- It carries a drone's motor at the end of an arm, with the speed controller beneath. Datum: where the rotor's axis crosses the arm tube's; the tube lies toward −x.
- Motor: 91 mm round base at z = 0, four M4 threads at 38 mm radius, on the diagonals.
- Tube: 40 mm, ending at x = −60, with 4.1 mm holes underneath at x = −84 and −70.
- An upper clamp half sits 0.8 mm above z = 0, with 3.4 mm holes at x = −99 and −85, y = ±25.5.
- Controller: 48 × 40 × 14 mm, centred at x = 11. On its +y side lie a 15 mm round socket and its plug, from x = −6 to 17 and out to y = 35.5; their latch reaches 19.7 mm above the controller's foot.
- Below, on the rotor's axis: a rubber boot, 14.1 mm bore, with an inner rib of 11.6 mm from 2.5 to 8.5 mm below its top.
- Also below: a lamp lens with a 14.9 mm spigot at x = −47, and a hose grommet for a 12 mm hole at x = −23.
- 150 N lift, 6.5 N m torque; rain enters through the motor.
- 1,600 a year.

One casting can be motor mount, controller housing and half a tube clamp, and die casting suits that at 1,600 a year. A380 fills thin walls, so the cup is 1.5 mm thick and 23 mm deep, enough for the 14 mm controller with room for leads above it. The plug's latch sets the depth: of the 21.5 mm inside, it leaves 1.8 mm under the motor. The cup parts at the rim, and its walls taper toward the floor.

The motor's screws come from below through four pillars that run the full depth and join the wall. They clamp the motor on solid metal, not on a thin floor.

The clamp is 48 mm long and has two flanges with posts under the M3 screws, to give the threads length. Clamping alone could let the motor tilt round the tube, so two rivet holes match those in the tube and fix it upright.

Water that comes through the motor leaves by four 5 mm holes in the floor. The boot's spigot is 14.5 mm across and 12 mm long. Its 12 mm groove would be an undercut in the die, so it is milled afterwards.

The model, in CadQuery:

```python
"""Motor pod. The controller's cup, which drains through its floor, with the lower half of the tube clamp. Two rivets hold it upright on the tube."""

import cadquery as cq

POD_GROMMET = (12, 8, 15)
M4_FREE = 4.5
OUTER_D = 40
ARM_RIVET = 4
MOTOR_D, POD_DEPTH, POD_WALL = 91, 23, 1.5
SADDLE_START = -108
SADDLE_END = -60
SADDLE_R = 21.7
EAR_XS, EAR_Y, EAR_T = (-99, -85), 25.5, 4
EAR_POST = (6.5, 11)
LAMP_X = -47
LENS_D = 20
LAMP_WINDOW = 15
POD_RIVET_XS, POD_DRAINS, DRAIN_D = (-84, -70), ((0, -33), (0, 36), (-30, -14), (38.5, 0)), 5
POD_HOSE_X, GATE_PAD = -23, (12, 2)
SPIGOT_D, SPIGOT_L, SPIGOT_BORE, SPIGOT_GROOVE = 14.5, 12, 9, (12, 6, 2.5)  # the groove's diameter, width and distance from the floor
MOTOR_SCREW_R = 38
EAR_SCREWS = [(x, y) for x in EAR_XS for y in (-EAR_Y, EAR_Y)]
RIVET_PLAY = 0.1


def turned(points):
    """An outline of (radius, z), revolved about an upright axis."""
    return cq.Workplane("XZ").polyline(points).close().revolve(360, (0, 0, 0), (0, 1, 0))


def turned_along_x(points, angle=360):
    """An outline of (x, radius), revolved about x; half a turn gives the lower half."""
    return cq.Workplane("XY").polyline(points).close().revolve(angle, (0, 0, 0), (-1, 0, 0))


def boss(d, start, length, taper=0):
    """A round boss from a point, up or down."""
    return cq.Workplane("XY", origin=start).circle(d / 2).extrude(length, taper=taper)


def ears():
    """The clamp's two flanges."""
    outline = cq.Sketch().rect(EAR_XS[1] - EAR_XS[0] + 12, 2 * EAR_Y + 9).vertices().fillet(4)
    return cq.Workplane("XY", origin=(sum(EAR_XS) / 2, 0, 0)).placeSketch(outline).extrude(-EAR_T, taper=3)


def pod_hollow():
    """The inside of the cup, less the pillars for the motor's screws."""
    r, floor = MOTOR_D / 2 - POD_WALL, POD_WALL - POD_DEPTH
    pillars = (
        cq.Workplane("XY", origin=(0, 0, floor))
        .polarArray(MOTOR_SCREW_R + 10, 45, 360, 4)
        .slot2D(20 + 9, 9)
        .extrude(POD_DEPTH, taper=2)
    )
    return turned([(0, 0), (r, 0), (r - 0.9, floor + 2), (r - 2.8, floor), (0, floor)]).cut(pillars)


rim, floor = MOTOR_D / 2, POD_WALL - POD_DEPTH

ear_posts = (
    cq.Workplane("XY")
    .pushPoints([(x, 0) for x in EAR_XS])
    .slot2D(2 * EAR_Y + EAR_POST[0], EAR_POST[0], 90)
    .extrude(-EAR_POST[1], taper=2)
)
gate_pad = cq.Workplane("XY", origin=(rim - 0.9, 0, -GATE_PAD[1])).box(
    2, GATE_PAD[0], GATE_PAD[1], centered=(True, True, False)
)
tube = turned_along_x([
    (SADDLE_START - 1, 0),
    (SADDLE_START - 1, OUTER_D / 2),
    (SADDLE_END, OUTER_D / 2),
    (SADDLE_END + 0.1, OUTER_D / 2 - 1),
    (-36, OUTER_D / 2 - 1),
    (-36, 0),
])
spigot_groove = (
    cq.Workplane("XY", origin=(0, 0, -POD_DEPTH - SPIGOT_GROOVE[2]))
    .circle(SPIGOT_D)
    .circle(SPIGOT_GROOVE[0] / 2)
    .extrude(-SPIGOT_GROOVE[1])
)

pod = (
    turned([(0, 0), (rim, 0), (rim - 0.7, 3 - POD_DEPTH), (rim - 3.5, -POD_DEPTH), (0, -POD_DEPTH)])
    .union(turned_along_x([(SADDLE_START, 0), (SADDLE_START + 0.7, SADDLE_R), (-30, SADDLE_R), (-30, 0)], 180))
    .union(ears())
    .union(ear_posts)
    .union(gate_pad)
    .union(boss(LENS_D + 2, (LAMP_X, 0, -14), 14 - POD_DEPTH, 2))
    .union(boss(SPIGOT_D, (0, 0, -POD_DEPTH), -SPIGOT_L, 1.5))
    .cut(pod_hollow())
    .cut(tube)
)

pod = (
    pod.copyWorkplane(cq.Workplane("XY"))
    .polarArray(MOTOR_SCREW_R, 45, 360, 4)
    .hole(M4_FREE)
    .pushPoints(EAR_SCREWS)
    .hole(3)
    .pushPoints(POD_DRAINS)
    .hole(DRAIN_D)
    .pushPoints([(x, 0) for x in POD_RIVET_XS])
    .hole(ARM_RIVET + RIVET_PLAY)
)

pod = (
    pod.cut(boss(LAMP_WINDOW, (LAMP_X, 0, -POD_DEPTH), 12, -2))
    .cut(boss(SPIGOT_BORE, (0, 0, floor), -SPIGOT_L, 3))
    .cut(spigot_groove)
    .cut(boss(POD_GROMMET[0], (POD_HOSE_X, 0, -POD_DEPTH), POD_WALL + 1, -3))
)

result = pod
```
